- Carries the electrics of a sealed steel control box, so that they are wired on the bench and lifted in together. It also takes heat from two motor controllers, each passing about 1.2 kW.
- x from the vehicle's middle, y from the box's front wall.
- Box floor: M4 nuts at x = −300, −125, 180; y = 69, 199.
- Top opening: x −564 to 416, y 22 to 208. Panel switches reach in to x = −539; the right end wall is at 436. Two lifting blocks high on the front wall, at x = ±203, reach in to y = 56 with their screw heads.
- M4 devices, hole offsets in brackets: controllers (345, 141), (−433, 141) [±72, ±46]; fuses (±75, 129) [0, ±48]; contactors (±28, 168) [0, ±31]; busbar (0, 101) [±34, 0]; relay (138, 141) [0, ±57]; receiver (222, 141) [0, ±59]; converter (−334, 141) [0, ±50].
- M3 board: (−205, 141) [±70, ±40], [0, ±24].
- 40 a year.

The plate has to hold threads and spread heat, and 6 mm of 6061-T6 does both. It lies on the box floor, so that the controllers' heat can pass through it into the steel and out underneath. It is left bare.

The screws alone don't assure that path. All six floor screws stand between the controllers, and the plate runs on past the last of them by 220 mm on the left and 248 mm on the right, with nothing to press it down. An air gap of 0.5 mm under the right end adds about 0.5 K per watt, or 25 K if the controller loses 4% (48 W). Soft heat-conducting gap filler paste, of a kind that fills 1 mm and conducts at least 2 W/m K, is therefore spread on the box floor below both controllers. Even 1 mm of it, over the 144 × 92 mm between a controller's screws, takes less than 2 K at 48 W. The plate is held clear of the paste until it is in place, then pressed down by hand at both ends and screwed down.

It measures 948 × 146 mm, from x = −520 to 428 and y = 61 to 207. That stops 19 mm short of the panel switches and passes the top opening in both directions, 5 mm clear of the lifting blocks' screws. The right end then slides 12 mm under the rim of the box.

All the devices screw into tapped holes in the plate: 24 of M4 and six of M3. No nuts are needed underneath, where the plate must lie flat. Six 4.5 mm holes take the screws into the floor.

The outline is laser-cut with 5 mm corners, and the holes are drilled and tapped in a jig. The plate weighs about 2.2 kg.

The part in FreeCAD (millimetres):

```python
"""Control deck. Carries the electrics, and leads their heat into the floor of the box."""

import FreeCAD as App
import Part
from FreeCAD import Vector

CLEAR = {3: 3.4, 4: 4.5, 5: 5.5, 6: 6.6, 8: 9, 10: 11, 12: 13.5}  # ISO 273 clearance holes
FRAME_Y = 173
CONDUIT_X = 75
BOX_SPACER_T = 8
BOX_Y = FRAME_Y + BOX_SPACER_T
DECK_X, DECK_Y, DECK_T, DECK_MIDDLE = (-520, 428), (242, 388), 6, 322
DECK_SCREWS = [(x, y) for x in (-300, -125, 180) for y in (250, 380)]  # all between the controllers, so gap filler goes under the deck below each of those
PLUS_Y, MINUS_Y, PACKS_Y = 362, 282, 336  # lines of the studs: switched plus, minus, and plus from the packs
CONTROLLER_AT = [(345, DECK_MIDDLE), (-433, DECK_MIDDLE)]
CONTROLLER_HOLES = [(sx * 72, sy * 46) for sx in (-1, 1) for sy in (-1, 1)]
FUSE_STUD_Y = 26
FUSE_AT = [(s * CONDUIT_X, PACKS_Y - FUSE_STUD_Y) for s in (1, -1)]
FUSE_HOLES = [(0, -48), (0, 48)]
CONTACTOR_AT = [(s * 28, (PLUS_Y + PACKS_Y) / 2) for s in (1, -1)]
CONTACTOR_HOLES = [(0, -31), (0, 31)]
BUSBAR_AT = (0, MINUS_Y)
BUSBAR_HOLES = [(-34, 0), (34, 0)]
RELAY_AT = (138, DECK_MIDDLE)
RELAY_HOLES = [(0, -57), (0, 57)]
RECEIVER_AT = (222, DECK_MIDDLE)
RECEIVER_HOLES = [(0, -59), (0, 59)]
CONVERTER_AT = (-334, DECK_MIDDLE)
CONVERTER_HOLES = [(0, -50), (0, 50)]
BOARD_AT = (-205, DECK_MIDDLE)
BOARD_HOLES = [(sx * 70, sy * 40) for sx in (-1, 1) for sy in (-1, 1)] + [(0, -24), (0, 24)]


def spread(centres, holes):
    return [(x + u, y + v) for x, y in centres for u, v in holes]


DEVICE_HOLES = [*spread(CONTROLLER_AT, CONTROLLER_HOLES), *spread(FUSE_AT, FUSE_HOLES), *spread(CONTACTOR_AT, CONTACTOR_HOLES),
                *spread([BUSBAR_AT], BUSBAR_HOLES), *spread([RELAY_AT], RELAY_HOLES), *spread([RECEIVER_AT], RECEIVER_HOLES), *spread([CONVERTER_AT], CONVERTER_HOLES)]
STANDOFF_HOLES = spread([BOARD_AT], BOARD_HOLES)


def drill(shape, places, d, depth):
    """Holes that go down from each place."""
    return shape.cut([Part.makeCylinder(d / 2, depth, place, Vector(0, 0, -1)) for place in places])


deck = Part.makeBox(DECK_X[1] - DECK_X[0], DECK_Y[1] - DECK_Y[0], DECK_T, Vector(DECK_X[0], DECK_Y[0] - BOX_Y, 0))
deck = deck.makeFillet(5, [e for e in deck.Edges if abs(e.CenterOfMass.z - DECK_T / 2) < 1e-6])
deck = drill(deck, [Vector(x, y - BOX_Y, DECK_T) for x, y in DECK_SCREWS], CLEAR[4], DECK_T)
deck = drill(deck, [Vector(x, y - BOX_Y, DECK_T) for x, y in DEVICE_HOLES], 4, DECK_T)  # M4
deck = drill(deck, [Vector(x, y - BOX_Y, DECK_T) for x, y in STANDOFF_HOLES], 3, DECK_T)  # M3

result = deck
Part.show(result)
```
